Please design the driven pulley for the forearm's roll axis. It turns the input of a hollow strain wave reducer.

The datum is the end face of that input. The end is 64 mm across, stands about 7 mm out of the reducer's housing, and has a 46 mm bore and six M4 threads on a 55 mm circle. A 9 mm wide round-tooth belt of 3 mm pitch runs 38 mm out from the face. The pulley needs 80 teeth; the motor's pulley has flanges that guide the belt. A sleeve of 44.5 mm outside passes right through the middle and must not be touched. A guard stands 46.5 mm out from the face.

The pulley runs at up to 3,500 rpm and passes 2.2 N m at peak. It sits in a closed, dry housing. Quantity: 1,200 a year.

The belt runs 38 mm away from the screws, round a sleeve that fills the middle. So the pulley is a thin cup: a screwed floor at one end, a toothed rim at the other, and a plain tube between.

I turn it from 6061-T6 tube, which keeps the inertia low at 3,500 rpm, and mill the 80 grooves. A recess of 64 × 3 mm centres it on the input. The floor is 8 mm thick, with a 46 mm hole that clears the sleeve by 0.75 mm. Beyond it the bore opens to 63 mm, which lets in the M4 heads: they reach 55 + 7 = 62 mm.

The tube is 67 mm outside, so its wall is 2 mm. The belt pulls with only 2.2 / 0.0378 = 58 N. The rim is 75.63 mm across and 10 mm wide, without flanges. It ends 43 mm from the face, 3.5 mm short of the guard.

The part in FreeCAD (millimetres):

```python
"""J4 pulley. The end face of the reducer's input lies at z = 3, on the floor of the recess; z points away from the reducer."""

import math

import FreeCAD as App
import Part
from FreeCAD import Vector


def ring(circle, count, start=0, centre=(0, 0)):
    return [polar(circle / 2, start + 360 * k / count, centre) for k in range(count)]


def polar(radius, angle, centre=(0, 0)):
    return centre[0] + radius * math.cos(math.radians(angle)), centre[1] + radius * math.sin(math.radians(angle))


BELT_PITCH = 3
BELT_LAND = 0.38
GROOVE = 2
GROOVE_DEPTH = 1.3
J4_TEETH = (48, 80, 150)
# (diameter, z) along the outside and the bore, and the chamfer on the square edges
J4_PULLEY = ([(67, 0), (67, 36), (75.63, 36), (75.63, 46)], [(64, 0), (64, 3), (46, 3), (46, 11), (63, 11), (63, 46)], 0.3)
# level, points, diameter and depth
J4_PULLEY_SCREWS = (11, ring(55, 6), 4.5, 8)


def contour(outside, bore, edge):
    """A turned piece's closed profile, with its square outer edges chamfered."""
    loop = [Vector(d / 2, 0, z) for d, z in outside + bore[::-1]]
    points = []
    for k, p in enumerate(loop):
        a, b = loop[k - 1] - p, loop[(k + 1) % len(loop)] - p
        if a.cross(b).y > 0:
            points += [p + a * (edge / a.Length), p + b * (edge / b.Length)]
        else:
            points.append(p)
    return points + points[:1]


def lathed(piece):
    profile = Part.Face(Part.makePolygon(contour(*piece)))
    return profile.revolve(Vector(0, 0, 0), Vector(0, 0, 1), 360)


def drills(level, points, d, depth):
    return [Part.makeCylinder(d / 2, depth, Vector(x, y, level - depth)) for x, y in points]


def pulley_radius(teeth):
    return teeth * BELT_PITCH / (2 * math.pi) - BELT_LAND


def grooves(teeth, start, end):
    """Round-bottomed cutters, open toward the outside."""
    r = GROOVE / 2
    x = pulley_radius(teeth) - GROOVE_DEPTH + r
    bottom = Part.Arc(Vector(x, r, start), Vector(x - r, 0, start), Vector(x, -r, start)).toShape()
    sides = Part.makePolygon([
        Vector(x, -r, start),
        Vector(x + GROOVE, -r, start),
        Vector(x + GROOVE, r, start),
        Vector(x, r, start),
    ])
    groove = Part.Face(Part.Wire([bottom] + sides.Edges)).extrude(Vector(0, 0, end - start))
    return [groove.rotated(Vector(0, 0, 0), Vector(0, 0, 1), 360 * k / teeth) for k in range(teeth)]


blank = J4_PULLEY
teeth = J4_TEETH[1]
screws = J4_PULLEY_SCREWS

p = lathed(blank)
p = p.cut(drills(*screws))
p = p.cut(grooves(teeth, 0, blank[0][-1][1]))

result = p
Part.show(result)
```
